This is the back half of a slide-in toy battery: it carries the contents and hooks the battery into its box. Datum: box middle, y up, z forward from the joint with the front half.

The front half is a cup, 51.1 wide, y -31.9 to 44.1, walls 1.2, with posts ending at z=2 at (±21, 33) and (±21, -9) for 2.2 x 8 screws from behind. The bay's floor is at z=-1.45.

Two windows, 7.4 wide at x=±16, lie past the bay's lower end from y=-31.6 to -34.8, open from z=-2.85 to 0.1. Above, two lock pins with 4.3 mm shoulders pass at x=±8, z=-5.55, between the box's top at y=44.2 and their heads at 45.8; each holds 10 N.

It carries two cells, together 34 x 51.5 x 12, centred at y=14, and a board resting at z=6, screwed at (±18, -21.5). Blades 0.8 thick pass at x=0 and ±4, up to y=-23.5. Make 50,000 a year.

The lid is the tray on which the battery is built, so everything stands on one 1.3 mm ABS plate, injection moulded. That leaves 0.15 mm to the bay's floor.

Corner ribs, 11 mm high, hold the cells with 0.25 mm of play. They touch only the corners, so the leads stay free. Two posts, 6 mm high, carry the board. A lip 1.2 mm high locates the cup.

At the lower end two tongues, 7 mm wide, run 2 mm past the bay's end into the windows. At the top a lug, 24 mm wide, reaches back over the box's wall to the lock pins. Its 4.4 mm holes clear their shoulders, and it fills the space under their heads.

The screw heads sink into bosses and rest on 1.3 mm of plastic, flush enough to clear the bay. Slots 1.6 mm wide, open at the lower end, let the blades in. One slide forms the lock holes; everything else draws straight.

The model, in FreeCAD:

```python
"""Battery lid. The battery's back, with a cradle for the cells, two tongues below and a lug for the lock pins above.
Here z counts from the seam of the box's own shells: the joint with the battery's front half, the brief's z=0, lies at z=8.95."""

import math

import FreeCAD as App
import Part
from FreeCAD import Vector

PITCH = 8
HALF = PITCH / 2
DRAFT = 0.6
SCREW_PILOT = 1.7
SCREW_CLEAR = 2.4
SCREW_HEAD_ROOM = 4.6
BOX = 88.4
BAY_W = 51.4
BAY_END = -32.2
BAY_FLOOR = 7.5
LOCK_X = 8
LOCK_Z = 3.4
LOCK_LIP = 4.2
LOCK_LUG = 1.6
BLADES = (4, 0, -4)
BLADE_Y = -26
BLADE_L = 5
BATTERY_PLAY, BATTERY_LID, BATTERY_WALL = 0.35, 1.3, 1.2
BATTERY_Z = BAY_FLOOR + 0.15
BATTERY_SEAM = BATTERY_Z + BATTERY_LID
TONGUE_X, TONGUE_W = 16, 7
CELL_L, CELL_W, CELL_T, CELL_Y = 51.5, 34, 6, 14  # pouch cell 603450
CRADLE = 1.2
CRADLE_PLAY = 0.25
CASE_BOSSES, CASE_BOSS_Z = [(x, y) for x in (21, -21) for y in (33, -9)], BATTERY_Z + 3.3
PACK_BOARD_Y = -21.5
PACK_BOARD_Z = BATTERY_SEAM + 6
PACK_SCREW_X = 18


def inset_at(depth):
    """How far a drafted wall leans in over a depth."""
    return depth * math.tan(math.radians(DRAFT))


def block(x0, x1, y0, y1, z, height):
    return Part.makeBox(x1 - x0, y1 - y0, height, Vector(x0, y0, z))


def rect_wire(x0, x1, y0, y1, z):
    return Part.makePolygon([Vector(x0, y0, z), Vector(x1, y0, z), Vector(x1, y1, z), Vector(x0, y1, z), Vector(x0, y0, z)])


def drafted_block(x0, x1, y0, y1, z0, z1):
    """A block that has its full size at z0 and narrows towards z1."""
    d = inset_at(abs(z1 - z0))
    return Part.makeLoft([rect_wire(x0, x1, y0, y1, z0), rect_wire(x0 + d, x1 - d, y0 + d, y1 - d, z1)], True, True)


def battery_outline(z, height, inset=0):
    half = BAY_W / 2 - BATTERY_PLAY + 0.2 - inset
    plate = block(-half, half, BAY_END + BATTERY_PLAY + inset, BOX / 2 - 0.1 - inset, z, height)
    upright = [e for e in plate.Edges if abs(e.Length - height) < 1e-6]
    return plate.makeFillet(max(3.4 - inset, 1), upright)


def cradle_corner():
    """The cradle's corner at +x, +y: an L whose walls all lean in, with a cone in its inner corner."""
    x, y = CELL_W / 2 + CRADLE_PLAY, CELL_Y + CELL_L / 2 + CRADLE_PLAY
    height = 2 * CELL_T - 1
    z0, z1 = BATTERY_SEAM, BATTERY_SEAM + height
    d = inset_at(height)
    corner = drafted_block(x - 3, x + CRADLE, y - 4, y + CRADLE + 0.4, z0, z1)
    u, v = x - 4, y - 5
    along_x = Part.Face(Part.makePolygon([Vector(u, v, z0), Vector(u, y, z0), Vector(u, y + d, z1), Vector(u, v, z1), Vector(u, v, z0)]))
    along_y = Part.Face(Part.makePolygon([Vector(u, v, z0), Vector(x, v, z0), Vector(x + d, v, z1), Vector(u, v, z1), Vector(u, v, z0)]))
    corner = corner.cut(along_x.extrude(Vector(x - u, 0, 0)))
    corner = corner.cut(along_y.extrude(Vector(0, y - v, 0)))
    return corner.cut(Part.makeCone(0, d, height, Vector(x, y, z0), Vector(0, 0, 1), 90))


top, posts = BOX / 2, [(PACK_SCREW_X, PACK_BOARD_Y), (-PACK_SCREW_X, PACK_BOARD_Y)]

lip = battery_outline(BATTERY_SEAM, 1.2, BATTERY_WALL + 0.08)  # lip that locates the case
lip = lip.cut(battery_outline(BATTERY_SEAM, 1.2, BATTERY_WALL + 1.3))
solids = [lip]
for x in (TONGUE_X, -TONGUE_X):
    solids.append(block(x - TONGUE_W / 2, x + TONGUE_W / 2, BAY_END - 2, BAY_END + 1, BATTERY_Z, BATTERY_LID))
solids.append(block(-LOCK_X - HALF, LOCK_X + HALF, top - 1, top + LOCK_LUG, BATTERY_Z, BATTERY_LID))
solids.append(drafted_block(-LOCK_X - HALF, LOCK_X + HALF, top + 0.05, top + LOCK_LUG, BATTERY_Z, 0))

corner = cradle_corner()
for c in (corner, corner.mirror(Vector(0, 0, 0), Vector(1, 0, 0))):
    solids += [c, c.mirror(Vector(0, CELL_Y, 0), Vector(0, 1, 0))]
for x, y in CASE_BOSSES:
    solids.append(Part.makeCylinder(6.4 / 2, CASE_BOSS_Z - BATTERY_SEAM, Vector(x, y, BATTERY_SEAM)))
for x, y in posts:
    height = PACK_BOARD_Z - BATTERY_SEAM
    solids.append(Part.makeCone(4.8 / 2, 4.8 / 2 - inset_at(height), height, Vector(x, y, BATTERY_SEAM)))

lid = battery_outline(BATTERY_Z, BATTERY_LID)
for solid in solids:
    lid = lid.fuse(solid)
lid = lid.removeSplitter()

cuts = []
for x in (LOCK_X, -LOCK_X):
    cuts.append(Part.makeCylinder((LOCK_LIP + 0.2) / 2, 2, Vector(x, top, LOCK_Z), Vector(0, 1, 0)))
for x, y in CASE_BOSSES:
    cuts.append(Part.makeCylinder(SCREW_HEAD_ROOM / 2, CASE_BOSS_Z - BATTERY_SEAM, Vector(x, y, BATTERY_Z)))
    cuts.append(Part.makeCylinder(SCREW_CLEAR / 2, CASE_BOSS_Z - BATTERY_Z, Vector(x, y, BATTERY_Z)))
for x, y in posts:
    pilot = (SCREW_PILOT + 0.05) / 2
    cuts.append(Part.makeCone(pilot - inset_at(6.4), pilot, 6.4, Vector(x, y, PACK_BOARD_Z - 6.4)))
for x in BLADES:
    cuts.append(drafted_block(x - 0.8, x + 0.8, BAY_END, BLADE_Y + BLADE_L / 2 + 0.5, BATTERY_Z, BATTERY_SEAM + 1.3))
for tool in cuts:
    lid = lid.cut(tool)

result = lid.removeSplitter()
Part.show(result)
```
